- Joins the two side plates of a coil hold-down arm to the shaft that swings it.
- Datum: the arm's middle plane, on the shaft's axis.
- Plates: 10 mm thick, inner faces at ±45 mm. Each has a 71 mm hole for the shaft, with a notch 21 mm wide that lets the key pass, and six 11 mm holes on a 132 mm circle, one of them in line with the notch. Their rounded root has a 95 mm radius, and nothing may stand out past it.
- Shaft: 70 mm, with a key 20 mm wide and 80 mm long that stands 4.5 mm proud at the middle.
- The hub must not creep along the shaft.
- Torque: the air cylinder pushes 3016 N on a 210 mm lever, so 633 N m if the arm is blocked. It reverses each time the arm is raised or lowered, through 70 degrees.
- Indoors, in a press shop.
- 120 a year.

The hub has to take 633 N m from one key and pass it to two plates 90 mm apart. It is a spool turned from S355 hollow bar, with the keyway broached right through.

- **Flanges:** 160 mm across, inside the plates' 95 mm root radius. Each is 15 mm thick and tapped M10 at six places on the 132 mm circle. Twelve screws share 633/0.066 = 9.6 kN, or 0.8 kN each.
- **Length:** 90 mm, so the flange faces set the plates' spacing. The key bears on 60 mm of straight side, 4.5 mm high: 18.1 kN/270 mm² = 67 MPa.
- **Waist:** 105 mm. That leaves 12.6 mm of metal over the keyway for an M10 thread.
- **Holding along the shaft:** one M10 hole stands over the key. A second, 105 degrees round, lets a bolt press on the shaft itself.

The bore's ends are chamfered 1 mm, and the outside is painted.

The part in build123d (millimetres):

```python
"""Arm hub."""

from math import acos, cos, radians, sin, tan
from build123d import *

MOUTH = 1  # chamfer of the hubs' bores
QUENCH_R = 0.5
ARM_SHAFT_D = 70
ARM_GAP = 90
ARM_HUB_D, ARM_WAIST_D, ARM_FLANGE, ARM_CIRCLE, ARM_CLAMP_ANGLE = 160, 105, 15, 132, 105
CUT = Mode.SUBTRACT
RIGHT = (1, 0, 0)
LEFT = (-1, 0, 0)
BACK = (0, 1, 0)
UP = (0, 0, 1)


def polar(r, angle):
    return r * cos(radians(angle)), r * sin(radians(angle))


def circle_of(d, count, start=0):
    return [polar(d / 2, start + 360 * k / count) for k in range(count)]


def facing(way, x=0, y=0, z=0):
    """A place whose z axis points along way."""
    return Location(Plane((x, y, z), x_dir=BACK if way[0] else RIGHT, z_dir=way))


def contour(*corners, mode=Mode.ADD):
    """Sketches a closed outline; a corner's third value is its radius."""
    runs = []
    for before, here, after in zip(corners[-1:] + corners[:-1], corners, corners[1:] + corners[:1]):
        p = Vector(here[:2])
        if len(here) == 2:
            runs.append([p])
            continue
        a, b = (Vector(before[:2]) - p).normalized(), (Vector(after[:2]) - p).normalized()
        half, r = acos(a.dot(b)) / 2, here[2]
        runs.append([p + a * r / tan(half), p + (a + b).normalized() * (r / sin(half) - r), p + b * r / tan(half)])
    edges = []
    for run, following in zip(runs, runs[1:] + runs[:1]):
        if len(run) == 3:
            edges.append(Edge.make_three_point_arc(*run))
        if (run[-1] - following[0]).length > 1e-6:
            edges.append(Edge.make_line(run[-1], following[0]))
    add(Face(Wire(edges)), mode=mode)


def bosses(d, places, way, length, mode=Mode.ADD):
    with Locations(*[facing(way, *p) for p in places]):
        Cylinder(d / 2, length, align=(Align.CENTER, Align.CENTER, Align.MIN), mode=mode)


def drill(d, places, way, depth):
    bosses(d, places, way, depth, CUT)


def turned(*profile, mode=Mode.ADD):
    """Revolves a profile of (diameter, z) corners about z."""
    with BuildSketch(Plane.XZ, mode=Mode.PRIVATE) as section:
        contour(*[(c[0] / 2, *c[1:]) for c in profile])
    revolve(section.sketch, Axis.Z, mode=mode)


def stepped(start, *steps, bore=0, lead=1, mouth=0, root=0, mode=Mode.ADD):
    """A shaft along z from start; each step is a diameter and the z where it ends.

    lead: chamfer of ends and shoulders; mouth: that of the bore; root: radius under high shoulders. A step of less than 0.2 is a short cone.
    """
    def corner(d, z, neighbour, way):
        if lead and d - neighbour > 2 * lead:
            return [(d - 2 * lead, z), (d, z + way * lead)][::way]
        if 0 < d - neighbour < 0.2:
            return [(d, z + way)]
        return [(d, z, root) if root and neighbour - d > 8 * root else (d, z)]

    profile, z = [], start
    sizes = [0, *[d for d, _ in steps], 0]
    for before, (d, end), after in zip(sizes, steps, sizes[2:]):
        profile += corner(d, z, before, 1) + corner(d, end, after, -1)
        z = end
    turned(*profile, (bore + 2 * mouth, z), (bore, z - mouth), (bore, start + mouth), (bore + 2 * mouth, start), mode=mode)


KEYS = {28: (8, 7, 4, 3.3), 35: (10, 8, 5, 3.3), 36: (10, 8, 5, 3.3), 65: (18, 11, 7, 4.4), 70: (20, 12, 7.5, 4.9), 90: (25, 14, 9, 5.4), 120: (32, 18, 11, 7.4)}


def keyway(d, z0, z1, play=0, hardened=False):
    width, _, _, depth = KEYS[d]
    half, top, radius = (width + play) / 2, d / 2 + depth, [QUENCH_R] * hardened
    with BuildSketch(Plane.XY.offset(z0), mode=Mode.PRIVATE) as way:
        contour((0, -half), (top, -half, *radius), (top, half, *radius), (0, half))
    extrude(way.sketch, z1 - z0, mode=CUT)


ARM_HUB_HOLES, ARM_CLAMP = circle_of(ARM_CIRCLE, 6), Rot(0, 0, ARM_CLAMP_ANGLE)

half = ARM_GAP / 2
with BuildPart() as hub:
    stepped(-half, (ARM_HUB_D, ARM_FLANGE - half), (ARM_WAIST_D, half - ARM_FLANGE), (ARM_HUB_D, half), bore=ARM_SHAFT_D, mouth=MOUTH)
    keyway(ARM_SHAFT_D, -half, half)
    drill(10, [(x, y, -half) for x, y in ARM_HUB_HOLES], UP, ARM_GAP)
    with Locations(Pos(0, 0), ARM_CLAMP):
        drill(10, [(ARM_WAIST_D / 2, 0, 0)], LEFT, 20)

result = hub.part
```
